Twelve pipette pistons hang from one moulded bar, and this part closes the bar's underside so that they are pulled up as well as pushed down, yet can shift sideways to centre in their seals. The bar's lower face is 107 x 11 mm, with pockets 2.1 mm deep at 9 mm pitch; each holds a piston head, 6.8 mm across and 1.3 mm thick, above a rubber ring 5 mm inside with a 1 mm cord, through which the 5.05 mm shank passes. Pilot holes for 1.7 mm screws lie 9, 27 and 45 mm either side of the centre, 3.5 mm off the row on alternate sides. If one piston sticks, the return spring's full 12.9 N falls on it; the cavity is 108 x 11.6 mm and leaves 3 mm under the bar for this part and its screw heads, steam reaches 121 °C, and 4,000 are needed yearly.

A flat plate is enough, because the pockets already set the depth: 2.1 - 1.3 leaves 0.8 mm for a 1 mm cord, so each ring is squeezed by 0.2 mm and presses its piston's head home.

The twelve holes are 5.4 mm. That leaves 0.17 mm round each shank for the piston to find its own centre, and still supports the ring, whose cord is centred on a 6 mm circle.

The plate is 0.8 mm thick, which leaves over 2 mm of the space below for screw heads. A stuck piston between two screws 18 mm apart bends it by 12.9 x 4.5 x 13.5 / 18 = 44 N mm. Across a hole 5.6 mm of width remains, so the stress is 44 / (5.6 x 0.8² / 6) = 74 MPa. Stainless steel 304 yields above 200 MPa and does not rust in steam.

The outline follows the bar's, 107 x 11 mm, and the screw holes are 1.9 mm. Everything is a plain cut in sheet, so a laser makes it without a tool.

The part in build123d (millimetres):

```python
"""Piston keeper."""

from build123d import *

CUT = Mode.SUBTRACT
CHANNELS, PITCH = 12, 9  # one row of an SBS 96-well plate
CLEARANCE_D = 1.9
BAR_W = 107
BAR_T = 11
KEEPER_T = 0.8
KEEPER_HOLE = 5.4
KEEPER_SCREWS = [(PITCH * (2 * k - 5), 3.5 * (-1) ** k) for k in range(6)]


def across(x):
    """The plane square to the pipette's axis at x; its own x and y are Y and Z."""
    return Plane.YZ.offset(x)


with BuildPart() as keeper:  # through their cushions it holds the pistons' heads against the bar, free to centre in their seals
    with BuildSketch(across(0)):
        Rectangle(BAR_W, BAR_T)
        with GridLocations(PITCH, 0, CHANNELS, 1):
            Circle(KEEPER_HOLE / 2, mode=CUT)
        with Locations(*KEEPER_SCREWS):
            Circle(CLEARANCE_D / 2, mode=CUT)
    extrude(amount=KEEPER_T)

result = keeper.part
```
